A rod-type position sensor has to be held parallel to an actuator's 56 mm tube. The origin is the tube's axis, and heights start at the carrier's lower end.

The sensor's body is a cylinder 10 mm across and 188 mm long, with its axis 41.5 mm from the tube's. At its top a small flange lies on the carrier. Two 4.2 mm tapping screws hold it, 34.5 mm from the tube's axis and 4.4 mm to either side of the centre plane.

Two hose clamps with 9 mm bands, centred at 13 and 174.5 mm, go round the tube and must hold the carrier without covering the sensor. The only load is the drag of the sensor's rod. The flange is about 13 mm wide, so there is no point in going much wider. Indoor use, 600 per year.

Every feature except the clamp slots runs straight from end to end, so this is an extrusion in 6063, sawn to 188 mm and anodised. The section is 14 mm wide. One side is a saddle that fits the 56 mm tube and sets the carrier parallel to it. A 10.2 mm bore takes the sensor, with 1.4 mm of wall behind it.

Two 3.3 mm screw ports run the full length, so the tapping screws need no drilling. Each is open to the side through a 2.2 mm slit.

The bands pass through the carrier between sensor and tube, and so pull the saddle down without touching the sensor. Their slots, 11.4 mm long and 2.2 mm high, are milled from both sides in line with the slits. The 9 mm band has room to settle.

The model, in CadQuery:

```python
"""Sensor carrier."""

import cadquery as cq

CLEAR = 0.2
TUBE_D = 56
SENSOR_X, SENSOR_Z, SENSOR_TOP_Z = -41.5, 133, 321
CARRIER_W, CARRIER_BACK = 14, -48
PORT_X, PORT_Y, PORT_D, PORT_SLIT = -34.5, 4.4, 3.3, 2.2
POT_D = 10
CLAMP_Z = (146, 307.5)
BAND_SLOT = 11.4
SENSOR_LENGTH = SENSOR_TOP_Z - SENSOR_Z
PORT_POINTS = [(PORT_X, -PORT_Y), (PORT_X, PORT_Y)]


def carrier_section():
    """A saddle on the outer tube, a bore for the potentiometer, and a screw port open to each side."""
    return (
        cq.Sketch()
        .push([(CARRIER_BACK / 2, 0)])
        .rect(-CARRIER_BACK, CARRIER_W)
        .reset()
        .vertices()
        .fillet(0.8)
        .reset()
        .circle(TUBE_D / 2, mode="s")
        .push([(SENSOR_X, 0)])
        .circle((POT_D + CLEAR) / 2, mode="s")
        .reset()
        .push(PORT_POINTS)
        .circle(PORT_D / 2, mode="s")
        .reset()
        .push([(PORT_X, side * CARRIER_W / 2) for side in (-1, 1)])
        .rect(PORT_SLIT, CARRIER_W - 2 * PORT_Y, mode="s")
        .reset()
    )


band_slots = (
    cq.Workplane("XZ")
    .pushPoints([(PORT_X, z - SENSOR_Z) for z in CLAMP_Z])
    .slot2D(BAND_SLOT, PORT_SLIT, 90)
    .extrude(CARRIER_W, both=True)
)

carrier = (
    cq.Workplane("XY")
    .placeSketch(carrier_section())
    .extrude(SENSOR_LENGTH)
    .cut(band_slots)
)

result = carrier
```
